This duct is the backbone of a 780 g indoor aircraft and surrounds two 127 mm propellers, whose blades turn 187 and 234 mm above the floor, the datum for all heights. On each of four sides it holds a motor-mount arm (9 wide, 16 high, end at radius 64.4, height 210.5, two M3 threads 8 apart, 24 N up over all four); a 12 x 23 servo (lugs at radius 68.4, body centre at 128, M2 holes 28 apart); a pod strut 18 wide, standing at 232, with a tongue that laps the outside and takes an M3 screw at 224.5; and a 45° leg on a tangential M3 bolt at radius 70.5, height 107.5, with 18.5 between its cheeks, its 5 mm tube starting 4 mm from the bolt, and 10 N up at radius 178. Vanes on shafts at height 134 have flat ends 61.8 from the axis and swing 30° each way, which takes their lower corners to radius 64.9. Servo plugs of 2.6 x 7.8 pass upward, sensor plugs of 2.9 x 6.4 pass downward on two opposite sides, six motor leads with 4.6 mm connectors leave on one side, and one duct a year is needed.

Thin walls, closed conduits and loads in every direction suit PA12 powder, built upright so that the bore stays round. A 130 mm bore leaves 1.5 mm at the blade tips; the wall is 1 mm.

Four rails, 18 mm wide, gather the joints. The mount slides up into pockets whose shoulders, 1.2 mm deep, take the thrust. Conduits 12.2 x 3.3 mm inside pass the servo and sensor plugs, and two 5 x 9 mm notches pass the motor connectors.

The leg load sets the lower end: 10 N x 107.5 mm = 1,075 N mm about the bolt. Two tapering prongs straddle the leg's tube and bear 15 mm from the bolt, so they carry 72 N. The servo window cuts the rail just above, so ribs inside and rims outside lead the moment past it. The ribs end in flat faces 62.6 from the axis, 0.8 mm clear of the vanes' flat ends; the vanes' lower corners stay below the duct's foot, which is at 103.5, and so miss ribs and bore. Arches 30 mm high open the wall between the legs.

The model, in CadQuery:

```python
"""Duct."""

import math

import cadquery as cq

RAILS = (0, 90, 180, 270)
M2_CLEAR = 2.3
M3_CLEAR = 3.4
INSERT_D = 4.0
M2_NUT_AF = 4.0  # its printed pockets are no wider, so that they always stop the corners; the screw draws the nut in
LEAD_IN, INSERT_LEAD = 0.4, 0.3
PLAY = 0.3
SLIDE = 0.5
BORE_R, WALL = 65, 1.0
DUCT_R = BORE_R + WALL
DUCT_FOOT, LIP = 103.5, 243.5
ARCH_H, ARCH_FOOT_W, ARCH_TOP_W, ARCH_R = 30, 77, 23, 5
RAIL_W, RAIL_X, RAIL_EDGE, RAIL_TOP = 18, 68.4, 0.8, 232  # each rail ends under the lip, and its strut stands on it
CONDUIT_W, CONDUIT_H, CONDUIT_R, CONDUIT_WALL = 14, 4.2, 3.8, 0.9
LOW_CONDUIT = (149, 186)
SEAT_X, SEAT_W, SEAT_DEPTH, SEAT_TOP = 64.4, 13.2, 1.2, 229  # the motor mount's pocket on the inside of each rail
ROOT_RIB_X, ROOT_RIB_Y, ROOT_RIB_Z = 62.6, (5, 14), (105, 109, 144, 165)  # ribs that carry a landing past the servo's window
NOTCH_Y, NOTCH_W, NOTCH_H = 9.1, 5, 9  # a bullet socket passes
LUG_HALF, LUG_GUSSET, LUG_TOP = 4.7, 2.3, 111
GUSSET = [(73, 117), (71.5, 124), (70.6, 132), (70.6, 142), (RAIL_X - RAIL_EDGE, 152)]  # x, z: the gussets run out beside the servo as rims of even stress
BOLT_X, BOLT_Z, BOLT_HOLE, LEG_ANGLE = 70.5, 107.5, 3.1, 45
PRONG_ROWS = [(0, 10.2, RAIL_W), (8, 7.4, RAIL_W), (13.5, 5, 15.2), (16.5, 5, 13.6)]  # along the leg, depth, width over both: the lug's prongs inside the socket; the last stretch is the leg's stop
PRONG_GAP, LUG_NOSE = 8.5, 2.7  # between the prongs the lug ends this far along the leg, and leaves room for the tube's seat
SHAFT_Z = 134
SERVO_L = 23
SERVO_W = 12
SERVO_SHAFT = 5.5
SERVO_Z = SHAFT_Z + SERVO_SHAFT - SERVO_L / 2
SERVO_LUGS = 32
SERVO_HOLES = 28
SERVO_NUT_X, WINDOW_R = 66.6, 1.3
MOUNT_Z = 210.5
MOUNT_H = 8
PAD_W = 9
MOUNT_SCREW = MOUNT_H / 2
TONGUE_SCREW = 224.5
LEG = cq.Location((BOLT_X, 0, BOLT_Z), (0, 1, 0), LEG_ANGLE - 90)


def prongs(rows, gap):
    """Two tapering prongs, one on each side of a leg's tube; the leg runs toward -z."""
    sections = [
        cq.Workplane("XY", origin=(0, (width + gap) / 4, -along)).rect(depth, (width - gap) / 2).val()
        for along, depth, width in rows
    ]
    return cq.Workplane(obj=cq.Solid.makeLoft(sections, True)).mirror("XZ", union=True)


def conduit(z0, z1, inset=0):
    """The rounded body of a cable conduit on a rail; with an inset, the room inside it."""
    return (
        cq.Workplane("XY", origin=(RAIL_X, 0, z0))
        .box(CONDUIT_H - inset, CONDUIT_W - 2 * inset, z1 - z0, centered=(False, True, False))
        .edges("|Z and >X")
        .fillet(CONDUIT_R - inset)
    )


def rail():
    """One rail with its conduit and its pronged leg lug."""
    z0, z1 = LOW_CONDUIT
    lug_x, tab_end = BOLT_X + LUG_HALF, SERVO_Z - SERVO_LUGS / 2 - 0.5
    fork = prongs(PRONG_ROWS, PRONG_GAP).edges("|X and <Z").chamfer(LEAD_IN)
    part = (
        cq.Workplane("XY", origin=(BORE_R - 2, 0, DUCT_FOOT))
        .box(RAIL_X - BORE_R + 2, RAIL_W, LIP - DUCT_FOOT, centered=(False, True, False))
        .edges("|Z and >X")
        .chamfer(RAIL_EDGE)
    )
    above = cq.Workplane("XY", origin=(DUCT_R, 0, RAIL_TOP)).box(
        RAIL_X - DUCT_R, RAIL_W, LIP - RAIL_TOP, centered=(False, True, False)
    )
    lug = (
        cq.Workplane("XZ", origin=(0, RAIL_W / 2, 0))
        .polyline([(DUCT_R, DUCT_FOOT), (lug_x, DUCT_FOOT), (lug_x, LUG_TOP), *GUSSET, (DUCT_R, GUSSET[-1][1])])
        .close()
        .extrude(RAIL_W)
    )
    nose = (
        cq.Workplane(cq.Plane(LEG))
        .workplane(offset=-LUG_NOSE - LUG_HALF)
        .box(RAIL_W, RAIL_W, LUG_HALF, centered=(True, True, False))
    )
    servo_room = cq.Workplane("XY", origin=(RAIL_X, 0, tab_end)).box(
        2 * LUG_HALF, RAIL_W - 2 * LUG_GUSSET, GUSSET[-1][1] - tab_end, centered=(False, True, False)
    )
    low_conduit = (
        cq.Workplane("XZ", origin=(0, RAIL_W / 2, 0))
        .polyline([
            (RAIL_X, z0),
            (RAIL_X + CONDUIT_H + 1, z0 + CONDUIT_H + 1),
            (RAIL_X + CONDUIT_H + 1, z1 - CONDUIT_H - 1),
            (RAIL_X, z1),
        ])
        .close()
        .extrude(RAIL_W)
        .intersect(conduit(z0, z1))
        .cut(conduit(z0, z1, CONDUIT_WALL))
    )
    return part.cut(above).union(lug).cut(nose).union(fork.val().moved(LEG)).cut(servo_room).union(low_conduit)


def rail_inside():
    """What stands into the bore at each rail: the block for the motor mount and the tongue's insert, and the two root ribs."""
    face, (near, far) = SEAT_X - SEAT_DEPTH, ROOT_RIB_Y
    part = (
        cq.Workplane("XZ", origin=(0, SEAT_W / 2, 0))
        .polyline([
            (face, MOUNT_Z - MOUNT_H),
            (DUCT_R, MOUNT_Z - MOUNT_H),
            (DUCT_R, SEAT_TOP + DUCT_R - face),
            (face, SEAT_TOP),
        ])
        .close()
        .extrude(SEAT_W)
    )
    for y in (-near, far):
        rib = (
            cq.Workplane("XZ", origin=(0, y, 0))
            .polyline(list(zip((BORE_R, ROOT_RIB_X, ROOT_RIB_X, BORE_R), ROOT_RIB_Z)))
            .close()
            .extrude(far - near)
        )
        part = part.union(rib)
    return part


def rail_openings():
    """What is cut from each rail: the mount's pocket, the servo's window, nut seats and holes."""
    inner, pocket = BORE_R - 3, PAD_W + 2 * SLIDE
    mount_profile = (
        cq.Sketch()
        .rect(pocket, 2 * MOUNT_H)
        .push([(0, 0.5 - MOUNT_H)])
        .trapezoid(pocket + 2 * LEAD_IN, 1, 68)
        .reset()
        .clean()
    )
    mount_pocket = (
        cq.Workplane("YZ", origin=(inner, 0, MOUNT_Z)).placeSketch(mount_profile).extrude(SEAT_X - inner)
    )
    nuts = (
        cq.Workplane("ZY", origin=(SERVO_NUT_X, 0, SERVO_Z))
        .pushPoints([(-SERVO_HOLES / 2, 0), (SERVO_HOLES / 2, 0)])
        .polygon(6, M2_NUT_AF / math.cos(math.pi / 6))
        .extrude(SERVO_NUT_X - inner)
    )
    window = (
        cq.Workplane("YZ", origin=(inner, 0, SERVO_Z))
        .rect(SERVO_W + 2 * PLAY, SERVO_L + 2 * PLAY)
        .extrude(RAIL_X - inner)
        .edges("|X")
        .fillet(WINDOW_R)
    )
    holes = (
        cq.Workplane("YZ", origin=(inner, 0, 0))
        .pushPoints([(0, SERVO_Z - SERVO_HOLES / 2), (0, SERVO_Z + SERVO_HOLES / 2)])
        .circle(M2_CLEAR / 2)
        .pushPoints([(0, MOUNT_Z + MOUNT_SCREW), (0, MOUNT_Z - MOUNT_SCREW)])
        .circle(M3_CLEAR / 2)
        .pushPoints([(0, TONGUE_SCREW)])
        .circle(INSERT_D / 2)
        .extrude(RAIL_X - inner)
    )
    # lead-ins of the window and the insert's hole
    window_rim = (
        cq.Sketch()
        .rect(SERVO_L + 2 * (PLAY + LEAD_IN), SERVO_W + 2 * (PLAY + LEAD_IN))
        .vertices()
        .fillet(WINDOW_R + LEAD_IN)
    )
    window_lead = (
        cq.Workplane("ZY", origin=(RAIL_X, 0, SERVO_Z)).placeSketch(window_rim).extrude(LEAD_IN, taper=45)
    )
    insert_lead = cq.Solid.makeCone(
        INSERT_D / 2,
        INSERT_D / 2 + INSERT_LEAD,
        INSERT_LEAD,
        cq.Vector(RAIL_X - INSERT_LEAD, 0, TONGUE_SCREW),
        cq.Vector(1, 0, 0),
    )
    bolt = cq.Workplane("XZ", origin=(BOLT_X, RAIL_W / 2, BOLT_Z)).circle(BOLT_HOLE / 2).extrude(RAIL_W)
    return (
        mount_pocket.union(nuts).union(window).union(holes).union(window_lead).union(insert_lead).union(bolt)
    )


def on_rail(part, angle):
    return part.rotate((0, 0, 0), (0, 0, 1), angle)


duct = cq.Workplane("XY", origin=(0, 0, DUCT_FOOT)).circle(DUCT_R).extrude(LIP - DUCT_FOOT)

# the arches between the legs
arch = (
    cq.Workplane("XZ", origin=(0, RAIL_X, 0))
    .polyline([
        (-ARCH_FOOT_W / 2, DUCT_FOOT),
        (ARCH_FOOT_W / 2, DUCT_FOOT),
        (ARCH_TOP_W / 2, DUCT_FOOT + ARCH_H),
        (-ARCH_TOP_W / 2, DUCT_FOOT + ARCH_H),
    ])
    .close()
    .extrude(2 * RAIL_X)
    .edges("|Y and >Z")
    .fillet(ARCH_R)
)
for angle in (45, 135):
    duct = duct.cut(arch.rotate((0, 0, 0), (0, 0, 1), angle))

one_rail, inside, openings = rail(), rail_inside(), rail_openings()
bore = cq.Workplane("XY").circle(BORE_R).extrude(LIP)
for angle in RAILS:
    duct = duct.union(on_rail(one_rail, angle))
    bore = bore.cut(on_rail(inside, angle))
duct = duct.cut(bore)
for angle in RAILS:
    duct = duct.cut(on_rail(openings, angle))

# the motor leads pass the right rail
notches = (
    cq.Workplane("YZ", origin=(BORE_R - 3, 0, MOUNT_Z))
    .pushPoints([(NOTCH_Y, 0), (-NOTCH_Y, 0)])
    .rect(NOTCH_W, NOTCH_H)
    .extrude(10)
    .edges("|X")
    .fillet(1)
)
duct = duct.cut(notches)

result = duct
```
